- Carries one motor wire's current, up to 0.75 A, from a toy's socket to a stackable plug.
- Datum: the plug's underside at the contact's middle; z up, y across the blade.
- Blade to grip: 0.5 mm thick across y, 1.2 mm wide along x, tip at z = 1.
- The plug's base passes it through a slot of 0.5 mm (x) by 2 mm (y), and ends at z = 3.
- The cap's roof starts at z = 5.3, with a window 3.6 mm wide across y.
- A second plug can sit on top. Its tongue comes down to z = 4.5, and its contact grips a 0.5 mm thick blade at z = 5.4. The port's rim ends at z = 8.
- A 1.2 mm wire core arrives from -y at z = 3.8.
- Plugged and unplugged often.
- 200,000 a year.

One flat blank does three jobs here: fork below, anchor in the middle, blade on top. It is punched from 0.4 mm phosphor bronze strip, tumbled and tinned. Spring comes from the blank's own plane, so nothing needs bending.

The fork's legs are 0.6 mm wide and spring over 4.3 mm. Their noses stand 0.4 mm apart, so the blade spreads each by 0.05 mm. As a plain cantilever that gives 1.5 N and about 270 MPa; the root flexes a little too, so I count on 1 N. The strip must be hard-rolled. Below the noses the gap flares to 1 mm to find the blade.

The head is 5 mm wide and rests on the base. Two ears reach up to the cap's roof beside the window, so the contact can't move when a plug goes on or off. Between the ears the head drops to z = 4.4, clear of the next plug's tongue. The tail is 0.5 mm wide, as a blade must be, and ends 0.4 mm below the rim.

CAD program (FreeCAD, mm):

```python
"""Plug contact, drawn flat: x here is the brief's y, y is its z, and the strip's thickness runs along its x, from one face instead of the middle."""

import FreeCAD as App
import Part
from FreeCAD import Vector

LEAD = 0.3  # lead-in chamfer
ROOF = 1.1

CONTACT_T = 0.5
PLUG_H, PLUG_SPLIT = 6.4, 3
FORK_T, FORK_W, FORK_LEGS, FORK_SLIT, FORK_GAP, FORK_EAR = 0.4, 5, 1.8, 0.6, CONTACT_T - 0.1, 0.7
FORK_LOW, FORK_NOSE, FORK_CROTCH, FORK_SHOULDER, FORK_TOP = -1.6, -1, 3.3, 4.4, 7.6  # heights
FORK_HALF = [(FORK_SLIT / 2, FORK_CROTCH), (FORK_SLIT / 2, FORK_NOSE + 0.6), (FORK_GAP / 2, FORK_NOSE), (FORK_GAP / 2 + LEAD, FORK_LOW), (FORK_LEGS / 2, FORK_LOW),
             (FORK_LEGS / 2, PLUG_SPLIT), (FORK_W / 2, PLUG_SPLIT), (FORK_W / 2, PLUG_H - ROOF), (FORK_W / 2 - FORK_EAR, PLUG_H - ROOF),
             (FORK_W / 2 - FORK_EAR, FORK_SHOULDER), (CONTACT_T / 2, FORK_SHOULDER), (CONTACT_T / 2, FORK_TOP)]
FORK = FORK_HALF + [(-x, y) for x, y in FORK_HALF[::-1]]

outline = Part.makePolygon([Vector(x, y, 0) for x, y in FORK + FORK[:1]])
fork = Part.Face(outline).extrude(Vector(0, 0, FORK_T))

result = fork
Part.show(result)
```
